Yearly need: 2,000 hubs, each joining a hand lever to the stem of a small valve and limiting its travel to 90°. They work in air, -10 to 80 °C.

Take the hub's underside as z = 0 and the stem axis as centre; angles are seen from above, valve shut. The stem end is Ø7.96 and 8.85 tall, with a flat 2.96 from the axis facing 180°; the hub rests on the shoulder below that flat. A fixed screw head, Ø8.5, stands at 0°, 10.5 from the axis, its top at z = 4.85. Opening turns the hub anticlockwise.

The lever points to -90° and rises 15°; its axis crosses the stem's at z = 17. Its Ø9.96 spigot, chamfered 0.8 mm at the inner end, starts 3 mm out from there, with an M6 stud, 11 long, behind it. The hand pushes with up to 150 N, 70 mm along the lever. Pipe clamps limit the hub to 18 mm radius.

At a stop the hub takes 150 × 67.6 / 10.5 = 966 N from the screw head, so it is solid 304, Ø30 x 28, turned from bar and then milled.

A notch 5.5 mm deep in the underside clears the head by 0.65 mm. Its end walls are flat and lie 4.25 mm beyond two radial lines 90° apart, so the head's side meets each one squarely. Its inner wall, at 6 mm radius, leaves 2 mm of steel round the stem hole.

The D hole has sharp corners that a cutter can't reach. It is milled 0.1 mm small a side, then broached 9.5 deep; the milled pocket runs 2 mm deeper to hold the chips. An M5 set screw at z = 5 bears on the stem's flat, takes up the play and holds the hub down.

The lever's hole is reamed to Ø10, with a flat floor for the spigot and M6 behind it. About 12 mm of spigot sits in the hub, which keeps bending off the thread.

The model, in build123d:

```python
"""Hub."""

from math import radians, tan
from build123d import *

EDGE = 0.2
REAM_STOCK, REAM_SHORT, DRILL_POINT = 0.2, 0.5, 140
TAP_DRILL = {3: 2.5, 5: 4.2, 6: 5}
STEM_D = 8
SOCKET_FLAT = 3  # flat of the hub's D hole
HUB_D = 30
HUB_H = 28
HUB_CHAMFER = 1
SOCKET_DEPTH = 9.5
PILOT_DEPTH, PILOT_ROUND, BROACH_STOCK = 11.5, 2, 0.1  # milled D that leads the broach and takes its chips
SET_D = 5
SET_Z = 5
STOP_HEAD_D = 8.5
NOTCH_ROOT, NOTCH_DEPTH, TRAVEL = 6, 5.5, 90  # the notch's ends meet the stop screw's head
NOTCH_TRACK = NOTCH_ROOT + STOP_HEAD_D / 2
RAKE = 15
LEVER_Z, ROD_SEAT = 17, 3
ROD_D = 10
THREAD_D = 6
THREAD_TAP = 12.5
THREAD_DRILL = 14
LEVER = Pos(0, 0, LEVER_Z) * Rot(90 - RAKE, 0, 0)  # in the hub; z runs out along the rod


def blind_hole(d, depth, tap=0, tap_depth=0):
    """A drilled hole with its point, down from z = 0, and its thread."""
    with BuildPart() as hole:
        with BuildSketch(Plane.XZ):
            point = d / 2 / tan(radians(DRILL_POINT / 2))
            Polygon((0, 0), (0, -depth - point), (d / 2, -depth), (d / 2, 0), align=None)
            if tap:
                Rectangle(tap / 2, tap_depth, align=(Align.MIN, Align.MAX))
        revolve(axis=Axis.Z)
    return hole.part


def tapped_hole(d, tap_depth, drill_depth):
    return blind_hole(TAP_DRILL[d], drill_depth, d, tap_depth)


UP = (Align.CENTER, Align.CENTER, Align.MIN)

rod_hole = tapped_hole(THREAD_D, THREAD_TAP, THREAD_DRILL)
with BuildPart() as hub:
    Cylinder(HUB_D / 2, HUB_H, align=UP)
    chamfer(hub.edges().sort_by(Axis.Z)[-1], HUB_CHAMFER)
    chamfer(hub.edges().sort_by(Axis.Z)[0], EDGE)
    with BuildSketch() as socket:
        Circle(STEM_D / 2)
        split(bisect_by=Plane.YZ.offset(-SOCKET_FLAT))
    extrude(amount=SOCKET_DEPTH, mode=Mode.SUBTRACT)
    with BuildSketch() as pilot:
        offset(socket.sketch, -BROACH_STOCK)
        fillet(pilot.vertices().group_by(Axis.X)[0], PILOT_ROUND)
    extrude(amount=PILOT_DEPTH, mode=Mode.SUBTRACT)
    with BuildSketch():
        with BuildLine():
            track = CenterArc((0, 0), NOTCH_TRACK, -TRAVEL, TRAVEL)
            Polyline(track @ 0, track @ 0 * 2, track @ 1 * 2, track @ 1)
        make_face()
        offset(amount=STOP_HEAD_D / 2)
    extrude(amount=NOTCH_DEPTH, mode=Mode.SUBTRACT)
    with BuildSketch(Plane.YZ.offset(-SOCKET_FLAT)), Locations((0, SET_Z)):
        Circle(SET_D / 2)
    extrude(amount=-HUB_D / 2, mode=Mode.SUBTRACT)
    with Locations(LEVER * Pos(0, 0, ROD_SEAT)):
        add(rod_hole, mode=Mode.SUBTRACT)
        Cylinder((ROD_D - REAM_STOCK) / 2, HUB_D, align=UP, mode=Mode.SUBTRACT)
        with Locations((0, 0, REAM_SHORT)):
            Cylinder(ROD_D / 2, HUB_D, align=UP, mode=Mode.SUBTRACT)

result = hub.part
```
